- Job: cover the right side of a robot forearm, where a cable loop crosses the wrist's bend axis.
- Origin at the bend axis, x forward, z up; heights are outward from the seat.
- Four M3 threads in the seat: (−132, 40), (−132, −42), (31, 25), (27, −29).
- The seat ends at x −142. At x −143 is the face of the next link, which rotates against the forearm.
- The forearm is about 109 mm high at the back and has a round nose of radius 49.
- A motor end, 36 mm across at (−96.6, −24.8), stands 1 mm proud of the seat.
- Two plug pairs at x −101 and −88, z −10, have centres 9 mm out; their leads run up to 14 mm out.
- Over the bend axis the loop's centre is 3 mm out and moves through ±120°.
- The forearm enters a machine window, so nothing may stand more than 33 mm out.
- 1,200 a year, dry hall.

Only the plugs need depth, so the cover is low elsewhere: 8 mm at the nose and 16 mm at the back. A blister over the motor end and plugs rises to 22 mm, well inside the 33 mm allowed. With a 2 mm wall it leaves 20 mm for leads that run 14 mm out.

ABS, injection moulded, suits this thin shell at 1,200 a year. The blister's sides lean nearly 6°, so it draws easily, and its inside corners are rounded 1 mm.

The back has its own end wall, because the neighbouring link turns there and cannot close the gap. The wall starts 0.4 mm inside the end of the seat, which leaves 1.4 mm to the turning face.

Over the bend axis the inside is 6 mm deep, enough for the flat loop. Four screws sit in wells whose 2 mm floors bear directly on the seat.

The part in build123d (millimetres):

```python
"""Right forearm cover.

The bend axis lies along y at x 430, z 0. The seat is at y -37, and outward is toward -y.
"""

import math
from bisect import bisect
from collections import namedtuple
from functools import cache
from itertools import accumulate
from build123d import *

J2_X, J2_Z = 30, 395
LOWER_ARM = 445
FOREARM = 430
J4_SEAM = 287
BARREL = 58.5  # half the width of the lower arm at its lower joint
CENTRE = (0, 0)
J2_AT = (J2_X, J2_Z)
J3_ON_ARM = (0, LOWER_ARM)
DRAFT = math.tan(math.radians(1.5))
SHUT_OFF = math.tan(math.radians(3.5))  # the lean of edges where the halves of a mould or die shut on each other
STOCK = 2  # left on cast faces that are machined
CLEAR = {2: 2.4, 2.5: 2.9, 3: 3.4, 4: 4.5, 5: 5.5, 6: 6.6, 8: 9}


def way_of(way):
    return Vector(*(float(way[0] + "1") * (axis == way[1]) for axis in "XYZ"))


def point(way, level, at=CENTRE):
    return Vector(*{"X": (level, at[0], at[1]), "Y": (at[0], level, at[1]), "Z": (at[0], at[1], level)}[way[1]])


def spot(way, level, at=CENTRE, turn=0):
    """A place on a face, z along its way; x lies at the angle turn among the face's points."""
    return Location(Plane(point(way, level, at), point(way, 0, polar(1, turn)), way_of(way)))


def polar(radius, angle, at=CENTRE):
    return at[0] + radius * math.cos(math.radians(angle)), at[1] + radius * math.sin(math.radians(angle))


def ring(circle, count, first=0, at=CENTRE):
    return [polar(circle / 2, first + 360 * k / count, at) for k in range(count)]


def oblong(u0, u1, v0, v1, radius=0):
    return [(u0, v0, radius), (u1, v0, radius), (u1, v1, radius), (u0, v1, radius)]


def corners(outline, grow=0):
    """An outline of points (u, v, corner radius), grown all round: for each corner its point, or the start, middle and end of its arc."""
    spots = [Vector(p[0], p[1]) for p in outline]
    sense = math.copysign(1, sum(a.cross(b).Z for a, b in zip(spots, spots[1:] + spots[:1])))
    out = []
    for k, p in enumerate(spots):
        a, b = (spots[k - 1] - p).normalized(), (spots[(k + 1) % len(spots)] - p).normalized()
        half, inward, convex = math.acos(a.dot(b)) / 2, (a + b).normalized(), math.copysign(1, sense * b.cross(a).Z)
        p = p - inward * (convex * grow / math.sin(half))
        radius = max(outline[k][2] + convex * grow, 0.3) if any(outline[k][2:]) else 0
        leg = radius / math.tan(half)
        out.append([p + a * leg, p + inward * (radius / math.sin(half) - radius), p + b * leg] if radius else [p])
    return [[(v.X, v.Y) for v in corner] for corner in out]


def contour(way, level, outline, grow=0):
    bends = [[point(way, level, p) for p in corner] for corner in corners(outline, grow)]
    edges = []
    for corner, following in zip(bends, bends[1:] + bends[:1]):
        edges += [Edge.make_three_point_arc(*corner)] if len(corner) > 1 else []
        edges += [Edge.make_line(corner[-1], following[0])] if (corner[-1] - following[0]).length > 1e-6 else []
    return Wire(edges)


def prism(axis, start, end, outline, grow=0, draft=0):
    """An outline drawn out along an axis; with draft it widens toward the end."""
    way = "+" + axis
    foot = contour(way, start, outline, grow)
    if draft:
        return Solid.make_loft([foot, contour(way, end, outline, grow + draft * abs(end - start))], ruled=True)
    return Solid.extrude(Face(foot), point(way, end - start))


def turned(profile):
    """A solid of revolution about z from points (diameter, z)."""
    return Solid.revolve(Face(Wire.make_polygon([(d / 2, 0, z) for d, z in profile])), 360, Axis.Z)


def disc(axis, start, end, d, at=CENTRE, draft=0):
    high = abs(end - start)
    return spot("+-"[end < start] + axis, start, at, 7) * turned([(0, 0), (d, 0), (d + 2 * draft * high, high), (0, high)])


def quarter(row, end, side, knee):
    """Flank, corner and crown of a skin's section, from the parting to the middle of one side."""
    tips = Vector(row[0], 0, row[1]), Vector(row[2], 0, row[3])
    middle, half, width = (tips[0] + tips[1]) / 2, (tips[0] - tips[1]).length / 2, row[4 if side > 0 else 5]
    lean, drop, blend = row[6 + 3 * end:9 + 3 * end]
    at = lambda u, y: middle + (tips[end] - middle) * (u / half) + Vector(0, side * y, 0)
    bend, corner = at(half - DRAFT * knee * (width - drop), knee * (width - drop)), at(half - lean, width - drop)
    brow = at(ROUND * (half - lean), width)
    a, b = (corner + (p - corner).normalized() * blend for p in (bend, brow))
    return [(tips[end], bend, a) if knee == ROUND else (tips[end], bend, bend, a), (a, corner, b), (b, brow, at(0, width))]


def run_of(row, knee, quarters):
    curves = []
    for end, side, back in quarters:
        part = quarter(row, end, side, knee)
        curves += [c[::-1] for c in part[::-1]] if back else part
    return [Edge.make_bezier(*c) for c in curves]


def even(rows):
    """Rows at even steps, on curves that pass through the given ones and never overshoot them."""
    steps = [(math.dist(a[:2], b[:2]) + math.dist(a[2:4], b[2:4])) / 2 for a, b in zip(rows, rows[1:])]
    rates = [[(v - u) / h for u, v in zip(a, b)] for a, b, h in zip(rows, rows[1:], steps)]
    slopes = [rates[0], *([2 * p * q / (p + q) if p * q > 0 else 0 for p, q in zip(a, b)] for a, b in zip(rates, rates[1:])), rates[-1]]
    run, count, out = [0, *accumulate(steps)], max(round(sum(steps) / 22), 4), []
    for i in range(count + 1):
        k = min(bisect(run, run[-1] * i / count), len(steps)) - 1
        t, h = (run[-1] * i / count - run[k]) / steps[k], steps[k]
        out.append([(1 + 2 * t) * (1 - t) ** 2 * a + t * (1 - t) ** 2 * h * p + t * t * (3 - 2 * t) * b + t * t * (t - 1) * h * q
                    for a, b, p, q in zip(rows[k], rows[k + 1], slopes[k], slopes[k + 1])])
    return out


def inner(row, wall):
    x0, z0, x1, z1, left, right, *shape = row
    share = wall / math.hypot(x1 - x0, z1 - z0)
    dx, dz, shrink = (x1 - x0) * share, (z1 - z0) * share, 1 - wall / left
    shape = [max(v - 0.3 * wall, 1) if k % 3 == 2 else v * shrink for k, v in enumerate(shape)]
    return [x0 + dx, z0 + dz, x1 - dx, z1 - dz, left - wall, right - wall, *shape]


ROUND, SQUARE = 0.366, 0.85  # where a flank begins to turn in


@cache
def skin(rows, wall=0, barrels=(), knee=ROUND):
    """A link's outer body, or with a wall the room in it. A row is the section between two points of the side outline:
    (x, z, x, z, left width, right width, then for each of the two edges: lean of the flank, drop of the crown, blend).
    barrels: the rows (0, -1) that are closed by half a turn about their middle."""
    rows = even([inner(row, wall) if wall else row for row in rows])
    body = Solid.make_loft([Wire(run_of(row, knee, ((0, 1, 0), (1, 1, 1), (1, -1, 0), (0, -1, 1)))) for row in rows])
    faces = list(body.faces())
    for k in barrels:
        edges = run_of(rows[k], knee, ((0, -1, 1), (0, 1, 0)))
        middle = Vector(rows[k][0] + rows[k][2], 0, rows[k][1] + rows[k][3]) / 2
        onward = Vector(0, 1, 0).cross(Vector(rows[k][0], 0, rows[k][1]) - middle).dot(middle - body.center())
        faces.remove(min((f for f in faces if len(f.edges()) > 4), key=lambda f: (f.center() - middle).length))
        faces += [Face.revolve(edge, 180, Axis(middle, (0, onward, 0))) for edge in edges]
    return Solid(Shell(faces)) if barrels else body


TURRET_Z = 198
SUPPORT_FACE = -75  # where the right covers of shoulder and lower arm sit; this one sits at FORE_SUPPORT
SHOULDER_RIM = 102
SHOULDER_ROWS = ((110.5, TURRET_Z - STOCK, -110.5, TURRET_Z - STOCK, 110, 110, 30, 29.5, 29, 30, 29.5, 29),
                 (108, 228, -110.5, 228, 111, 111, 31, 29, 28, 30, 29, 29),
                 (99, 262, -109, 266, 112, 112, 31, 23, 22, 32, 28, 28),
                 (92, 292, -102, 310, 114, 114, 27, 15, 16, 32, 24, 26),
                 (95.5, 318, -90, 366, 116.5, 116.5, 24, 9, 11, 29, 15, 19),
                 (104, 337, -66, 414, 117, 117, 24, 7, 8, 24.5, 8, 10),
                 (*polar(93, -30, J2_AT), *polar(93, 150, J2_AT), 117, 117, 24, 7, 8, 24, 7, 8))
LEFT_SHOULDER_ZONE = [(135, 400), (76, 342, 50), (-20, 342, 60), (-85, 386), (-85, 500), (135, 500)]
LEFT_SHOULDER_SCREWS = [*(polar(61.5, a, J2_AT) for a in (-20, 48, 120)), (-37, 372)]
RIGHT_SHOULDER_ZONE = [(125, 212), (25, 212, 6.5), (25, 245, 5), (-25, 245, 5), (-25, 212, 6.5), (-125, 212), (-125, 500), (125, 500)]
RIGHT_SHOULDER_SCREWS = [(35, 460), (63, 300), (69, 236), (-71, 236), (-58, 372)]
LEFT_SHOULDER_GATE, RIGHT_SHOULDER_GATE = (99.5, J2_Z), (107.5, J2_Z)


def shoulder_skin(wall=0):
    return skin(SHOULDER_ROWS, wall, (-1,))


ARM_RIM = 90
ARM_ROWS = ((85, 0, -85, 0, BARREL, BARREL, 2.5, 0.2, 3, 2.5, 0.2, 3),
            (80, 30, -86.5, 30, BARREL, BARREL, 3.5, 0.2, 4, 5, 0.2, 5),
            (68, 60, -88, 60, BARREL, BARREL, 6, 0.2, 5, 8, 0.2, 6),
            (54.5, 100, -89.5, 106, BARREL, BARREL, 7, 0.3, 5, 11, 0.3, 7),
            (49, 128, -90.5, 145, 63, 63, 6, 1.5, 6, 12, 2, 8),
            (46.5, 160, -91, 194, 80, 81, 5, 3, 7, 12, 5, 10),
            (45.5, 200, -88, 248, 96, 97, 5, 5, 8, 12, 8, 11),
            (47, 255, -84, 298, 101.5, 102.5, 5, 7, 9, 11, 8, 12),
            (55.5, 330, -80.5, 352, 102, 103, 6, 8, 11, 9, 8, 12),
            (67, 395, -78, 402, 102, 103, 7, 8, 12, 8, 8, 12),
            (*polar(76, -6, J3_ON_ARM), *polar(76, 174, J3_ON_ARM), 102, 103, 7, 8, 12, 7, 8, 12))
LEFT_ARM_ZONE = [(95, 206), (-15, 238, 260), (-120, 320), (-120, 540), (95, 540)]
BAY_SCREWS = [(42, 343), (-63, 372)]
LEFT_ARM_SCREWS = [*ring(118, 4, 0, J3_ON_ARM)[:3], (27, 240), (-65, 299), *BAY_SCREWS]
RIGHT_ARM_ZONE = [(-120, 212), (100, 148), (100, 540), (-120, 540)]
RIGHT_ARM_SCREWS = [(63.5, LOWER_ARM), (-63.5, LOWER_ARM), (33, 236), (-70, 299)]
LEFT_ARM_GATE, RIGHT_ARM_GATE = (65.5, LOWER_ARM), (68.5, LOWER_ARM)


def arm_skin(wall=0):
    return skin(ARM_ROWS, wall, (0, -1))


FORE_BACK = J4_SEAM + 1
FORE_RIM = 43
FORE_SUPPORT = -37
FORE_ROWS = ((FORE_BACK, 53, FORE_BACK, -56, 57, 53, 10, 0.2, 3, 11, 0.2, 3),
             (350, 51.5, 350, -54, 56.5, 50, 9.5, 0.2, 3, 10, 0.2, 3),
             (400, 50, 400, -51.5, 55.5, 46.5, 8.5, 0.2, 3, 9, 0.2, 3),
             (FOREARM, 49, FOREARM, -49, 55, 45, 8, 0.2, 3, 8, 0.2, 3))
RIGHT_FORE_SCREWS = [(298, 40), (298, -42), (461, 25), (457, -29)]
LEFT_FORE_SCREWS = RIGHT_FORE_SCREWS + [(382, 38), (382, -40)]
FORE_GATE = (475.5, 0)


def fore_skin(wall=0):
    return skin(FORE_ROWS, wall, (-1,), SQUARE)


Cover = namedtuple("Cover", "skin rim zone screws wall gate closed blister", defaults=[False, None])
FORE_ZONE = oblong(FORE_BACK, 500, -70, 70)
BLISTER, BLISTER_TOP = [(280, -41), (364, -41, 20), (364, 1, 20), (280, 1)], -59
COVERS = {
    "Left shoulder cover": Cover(shoulder_skin, SHOULDER_RIM, LEFT_SHOULDER_ZONE, LEFT_SHOULDER_SCREWS, 2.5, LEFT_SHOULDER_GATE),
    "Right shoulder cover": Cover(shoulder_skin, SUPPORT_FACE, RIGHT_SHOULDER_ZONE, RIGHT_SHOULDER_SCREWS, 3, RIGHT_SHOULDER_GATE),
    "Left arm cover": Cover(arm_skin, ARM_RIM, LEFT_ARM_ZONE, LEFT_ARM_SCREWS, 2.5, LEFT_ARM_GATE),
    "Right arm cover": Cover(arm_skin, SUPPORT_FACE, RIGHT_ARM_ZONE, RIGHT_ARM_SCREWS, 3, RIGHT_ARM_GATE),
    "Left forearm cover": Cover(fore_skin, FORE_RIM, FORE_ZONE, LEFT_FORE_SCREWS, 2, FORE_GATE, True),
    "Right forearm cover": Cover(fore_skin, FORE_SUPPORT, FORE_ZONE, RIGHT_FORE_SCREWS, 2, FORE_GATE, True, BLISTER),
}
COVER_GAP, WELL_D, WELL_FLOOR = 0.4, 6.4, 2


def blister_foot(body):
    """The edges where the blister rises from the skin."""
    low, high = BLISTER[0][1] - 1, BLISTER[-1][1] + 1
    return [e for e in body.edges() if all(BLISTER_TOP + 1 < p.Y < FORE_SUPPORT - 1 and p.X < BLISTER[1][0] + 1 and low < p.Z < high for p in (e @ 0, e @ 1))]


@cache
def cover_outside(name):
    cover = COVERS[name]
    side = math.copysign(1, cover.rim)
    with BuildPart() as outside:
        add(cover.skin())
        if cover.blister:
            add(prism("Y", cover.rim, BLISTER_TOP, cover.blister, 1, -0.1))
        add(prism("Y", cover.rim, cover.rim + side * 50, cover.zone, -COVER_GAP, -DRAFT if cover.closed else -SHUT_OFF), mode=Mode.INTERSECT)
        if cover.blister:
            fillet(blister_foot(outside.part), cover.wall / 2)
        well = turned([(0, -1), (CLEAR[3], -1), (CLEAR[3], WELL_FLOOR), (WELL_D, WELL_FLOOR), (WELL_D + 2, 50), (0, 50)])
        add([spot("+Y" if side > 0 else "-Y", cover.rim, at, 50) * well for at in cover.screws], mode=Mode.SUBTRACT)
    return outside.part


@cache
def cover_inside(name):
    cover = COVERS[name]
    side = math.copysign(1, cover.rim)
    with BuildPart() as inside:
        add(cover.skin(cover.wall))
        if cover.blister:
            add(prism("Y", cover.rim, BLISTER_TOP + cover.wall, cover.blister, 1 - cover.wall, -0.1))
        if cover.closed:
            add(prism("Y", cover.rim - side, cover.rim + side * 50, cover.zone, -COVER_GAP - cover.wall, -DRAFT), mode=Mode.INTERSECT)
            end_wall = [e for e in inside.faces().sort_by(Axis.X)[0].edges() if side * (e.center().Y - cover.rim) > 0]
            fillet(end_wall + [e for e in inside.edges() if e.center().Y < BLISTER_TOP + cover.wall + 0.1 and e not in end_wall], cover.wall / 2)
        add([disc("Y", cover.rim - side * 2, cover.rim + side * 50, WELL_D + 3.4, at, 0.02) for at in cover.screws], mode=Mode.SUBTRACT)
    return inside.part


name = "Right forearm cover"

with BuildPart() as shell:
    add(cover_outside(name))
    add(cover_inside(name), mode=Mode.SUBTRACT)

result = shell.part
```
